Two equipment rails, each 30 mm wide, run across a robot's deck with their middles at y = -110 and y = 110, and they must be held 30 mm above it so that cables can pass underneath. Sixty cross supports a year are needed for this, two to a robot; each carries about 100 N, lies under both rails, and lets an M6 screw pass from each rail into a deck thread directly below the rail's middle line, on a deck that ends at y = -187 and y = 187.

A 30 mm gap is exactly one size of slotted aluminium profile, so I saw the support from 30 x 30 stock in 6063-T6 and machine no face to height. The slots are a bonus: a cable clip or small bracket can go there later.

The length is 250 mm. That puts the ends flush with the rails' outer sides, at 110 + 15 = 125 mm from the middle, so nothing sticks out to catch a cable.

Two 6.6 mm holes go straight through, 220 mm apart and 15 mm from the ends. They need no counterbore, because the screw heads sit in the rails above and the threads are in the deck. One long screw at each crossing therefore clamps rail, support and deck together.

Tumbling takes the burrs off the sawn ends and holes. At 100 N the section is far stronger than it needs to be; its height chose it.

The part in FreeCAD (millimetres):

```python
"""Sleeper: the cross support. Here z runs along its length, from the end that lies at y = -125 on the deck, and y points up."""

import FreeCAD as App
import Part
from FreeCAD import Vector

YM = Vector(0, -1, 0)
CLEAR = {3: 3.4, 4: 4.5, 5: 5.5, 6: 6.6, 8: 9}  # clearance holes, ISO 273


def span(size, middle=0):
    return middle - size / 2, middle + size / 2


P30, SLOT, CORE, CORE_HOLE = 30, 8.2, 12, 6.8
LIP = 2.2
SLEEPER_L = 250
DECK_RAIL_Y = 110


def prism(points, length):
    """A straight bar on the XY plane, through corners (u, v)."""
    corners = [Vector(u, v, 0) for u, v in points]
    wire = Part.makePolygon(corners + corners[:1])
    return Part.Face(wire).extrude(Vector(0, 0, length))


def profile_corners(size):
    """Outline of a slotted profile, and the four hollows in its corners."""
    face, mouth, core = size / 2, SLOT / 2, CORE / 2
    under, wide, wall = face - LIP, 8.2, 1.6
    half = [(mouth, face), (mouth, under), (wide, under), (wide, wide + 1.2), (core - 1.2, core)]
    side = [(face, face), *half, *[(-x, y) for x, y in half[::-1]]]
    hollow = [(wide + wall, wide + wall), (face - wall, wide + wall), (face - wall, face - wall), (wide + wall, face - wall)]
    turns = ((1, 0), (0, 1), (-1, 0), (0, -1))
    return [(c * x - s * y, s * x + c * y) for c, s in turns for x, y in side], [[(c * x - s * y, s * x + c * y) for x, y in hollow] for c, s in turns]


SLEEPER_BOLTS = span(2 * DECK_RAIL_Y, SLEEPER_L / 2)
size = P30
length = SLEEPER_L
bolts = SLEEPER_BOLTS
d = 6

rim, hollows = profile_corners(size)
part = prism(rim, length)

# round the four outer corners along the length
corner_edges = [
    e for e in part.Edges
    if abs(e.Length - length) < 1e-4
    and abs(abs(e.CenterOfMass.x) - size / 2) < 1e-4
    and abs(abs(e.CenterOfMass.y) - size / 2) < 1e-4
]
part = part.makeFillet(2, corner_edges)

for hollow in hollows:
    part = part.cut(prism(hollow, length))
part = part.cut(Part.makeCylinder(CORE_HOLE / 2, length))
for z in bolts:
    part = part.cut(Part.makeCylinder(CLEAR[d] / 2, size, Vector(0, size / 2, z), YM))

result = part
Part.show(result)
```
